Please design the shaft that brings a lathe turret's drive into a right-angle tool holder. It turns at up to 6,000 rpm and carries 44 Nm, both ways. Measure everything along it from the point where its axis crosses the tool spindle's.

It drives a spiral bevel gear at 90°, one to one: 22 teeth, outer module 2.5, spiral 35° (left-hand on that gear, so right-hand on this shaft), pressure angle 20°, backlash 0.1 mm, teeth starting 19.5 mm from the crossing. It must pass through a 58 mm bore.

A taper roller bearing, 25 mm bore, sits from 33 to 49.25. An angular contact bearing, 20 mm bore, sits from 147 to 156, with a 2 mm preload shim before it and an M20 x 1 nut, 6 wide, after it. A seal runs on 18 mm between 167.5 and 174.5. The turret's slot takes a tang 8 x 18 mm, 11 long, ending at 187. It runs in grease.

I make shaft and pinion one piece, so no joint has to carry the reversing 44 Nm. It is turned from 16MnCr5, the tang is milled and the teeth are cut on five axes. Then it is case-hardened, and the bearing seats and the 18 mm seal track are ground, the track by plunging, so that no spiral marks pump grease past the lip.

The pinion is 57 mm across, which passes the 58 mm bore. A 32 mm hub behind the teeth gives the taper bearing its shoulder at 33. Between the bearings the shaft drops to 24 mm, so the 25 mm bearing slides over it freely and only the short seat is ground. Both ground shoulders have 1 mm undercuts for the wheel.

The tang is the weakest section in torsion: 44,000 / (0.25 x 18 x 8²) is about 150 MPa. Its roots have 1 mm radii. A centre hole in its end holds that end of the shaft for grinding. Grinding between centres needs one at the other end too, where a flat face would leave the shaft unheld, so the pinion's face has a 60° centre hole in its middle, 4 mm across and 3.5 mm deep.

The part in build123d (millimetres):

```python
"""Input shaft."""

from math import acos, asin, atan, cos, dist, log, pi, radians, sin, sqrt, tan
from build123d import *

REACH = 116
NECK_D = 47
SHANK_L = 59
TIGHT = 0.012
UNDERCUT = 1
FRONT_BEARING, REAR_BEARING = (50, 72, 15, 15, 12), (20, 47, 15.25, 14, 12)
PINION_BEARING, TANG_BEARING = (25, 52, 16.25, 15, 13), (20, 37, 9)
TANG_SEAL = (18, 38, 7)
NUT, NUT_THREAD = (20, 32, 6), 8  # DIN 981 KM 4
PRELOAD_SHIM = (20, 28, 2)
PINION_SHIM = (42, 52, 1)
FRONT_R, PINION_R, REAR_R = [(bearing[0] + TIGHT) / 2 for bearing in (FRONT_BEARING, PINION_BEARING, REAR_BEARING)]
TANG_SEAT_R = TANG_BEARING[0] / 2  # a push fit, as a thin precision ring asks
MODULE, TEETH, SPIRAL, PRESSURE, BACKLASH, GEAR_D = 2.5, 22, 35, 20, 0.1, 57
CONE = MODULE * TEETH / sqrt(2)
TIP_ANGLE, FLANK_END, ROOT_ANGLE = 48.1, 41.8, 40.5
TOE = 19.5
HEEL = 31
PINION_BACK = 33
PINION_HUB = 32
PINION_SEAT = PINION_BACK + PINION_BEARING[2] + PINION_SHIM[2]
TANG_SEAT, SHANK_END = REACH + 31, REACH + SHANK_L
TANG_SHOULDER, TANG_NUT = TANG_SEAT - PRELOAD_SHIM[2], TANG_SEAT + TANG_BEARING[2]
TANG_T, TANG_L, TANG_R, TANG_END, CENTRE_D = 8, 11, 1, SHANK_END + 12, 4  # BMT 55 drive tang


def chamfered(*points):
    """A line of (r, z) corners; a third number chamfers that corner."""
    line = []
    for k, (r, z, *c) in enumerate(points):
        if not c:
            line.append((r, z))
        for other in (points[k - 1], points[(k + 1) % len(points)]) if c else ():
            share = c[0] / dist((r, z), other[:2])
            line.append((r + (other[0] - r) * share, z + (other[1] - z) * share))
    return line


def nut_thread(seat, start):
    """M20 x 1 behind a bearing seat, with its relief."""
    r = NUT[0] / 2
    return [(seat, start - 1), (r - 0.8, start - 1), (r - 0.8, start + 1), (r, start + 1), (r, start + NUT_THREAD - 0.8), (r - 0.8, start + NUT_THREAD)]


TOOTH_RIM = [(TOE * tan(radians(TIP_ANGLE)), TOE), (GEAR_D / 2, GEAR_D / 2 / tan(radians(TIP_ANGLE))), (GEAR_D / 2, CONE * sqrt(2) - GEAR_D / 2), (CONE * sqrt(2) - HEEL, HEEL)]
INPUT_CORNERS = [(PINION_R, PINION_BACK), (TANG_SEAT_R, TANG_SHOULDER)]
INPUT_OUT = chamfered(*TOOTH_RIM, (PINION_HUB / 2, HEEL, 1), (PINION_HUB / 2, PINION_BACK), (PINION_R, PINION_BACK), (PINION_R, PINION_SEAT - 1),
                      (PINION_BEARING[0] / 2 - 0.5, PINION_SEAT + 1), (PINION_BEARING[0] / 2 - 0.5, TANG_SHOULDER), (TANG_SEAT_R, TANG_SHOULDER),
                      *nut_thread(TANG_SEAT_R, TANG_NUT), (TANG_SEAL[0] / 2, TANG_NUT + NUT_THREAD + 0.2), (TANG_SEAL[0] / 2, TANG_END - 2.5), (TANG_SEAL[0] / 2 - 1, TANG_END))


def tooth_gap(hand):
    """One gap: spherical involute flanks along a logarithmic spiral."""
    base = asin(cos(atan(tan(radians(PRESSURE)) / cos(radians(SPIRAL)))) / sqrt(2))

    def involute(cone):
        return acos(cos(cone) / cos(base)) / sin(base) - acos(tan(base) / tan(cone))

    def point(z, angle, side):
        cone = radians(angle)
        half = pi / (2 * TEETH) + BACKLASH / (2 * MODULE * TEETH) + involute(cone) - involute(pi / 4)
        turn = side * half + hand * sqrt(2) * tan(radians(SPIRAL)) * log(z / cos(cone) / ((CONE + TOE * sqrt(2)) / 2))
        return z * tan(cone) * cos(turn), z * tan(cone) * sin(turn)

    flank = [FLANK_END + k * (TIP_ANGLE + 0.7 - FLANK_END) / 4 for k in range(5)]
    section = [*[(angle, 1) for angle in flank[::-1]], (ROOT_ANGLE + 0.3, 0.62), (ROOT_ANGLE, 0), (ROOT_ANGLE + 0.3, -0.62), *[(angle, -1) for angle in flank]]
    steps = [0, 2, 4, 6, 7.6, 8.8, 9.4, 10, 11.2, 12.8, 14.8, 16.8, 18.8]
    with BuildPart() as gap:
        for z in range(19, 32, 3):
            with BuildSketch(Plane.XY.offset(z)):
                with BuildLine():
                    add(Edge.make_spline([Vector(point(z, *spot)) for spot in section], parameters=steps))
                    Line(point(z, *section[0]), point(z, *section[-1]))
                make_face()
        loft()
    return gap.part


with BuildPart() as shaft:
    with BuildSketch(Plane.XZ):
        # a 60 degree centre hole at each end, for grinding
        Polygon((0, TOE + CENTRE_D / 2 * sqrt(3)), (CENTRE_D / 2, TOE), *INPUT_OUT, (CENTRE_D / 2, TANG_END), (0, TANG_END - CENTRE_D / 2 * sqrt(3)), align=None)
        with Locations(*[(r, z + UNDERCUT / 2) for r, z in INPUT_CORNERS]):
            Circle(UNDERCUT / 2, mode=Mode.SUBTRACT)
    revolve(axis=Axis.Z)
    gap = tooth_gap(1)
    with PolarLocations(0, TEETH):
        add(gap, mode=Mode.SUBTRACT)
    with BuildSketch(Plane.YZ):  # flats of the drive tang
        with Locations(*[(side * (TANG_T / 2 + TANG_L), TANG_END) for side in (1, -1)]):
            RectangleRounded(2 * TANG_L, 2 * TANG_L, TANG_R)
    extrude(amount=NECK_D, both=True, mode=Mode.SUBTRACT)

result = shaft.part
```
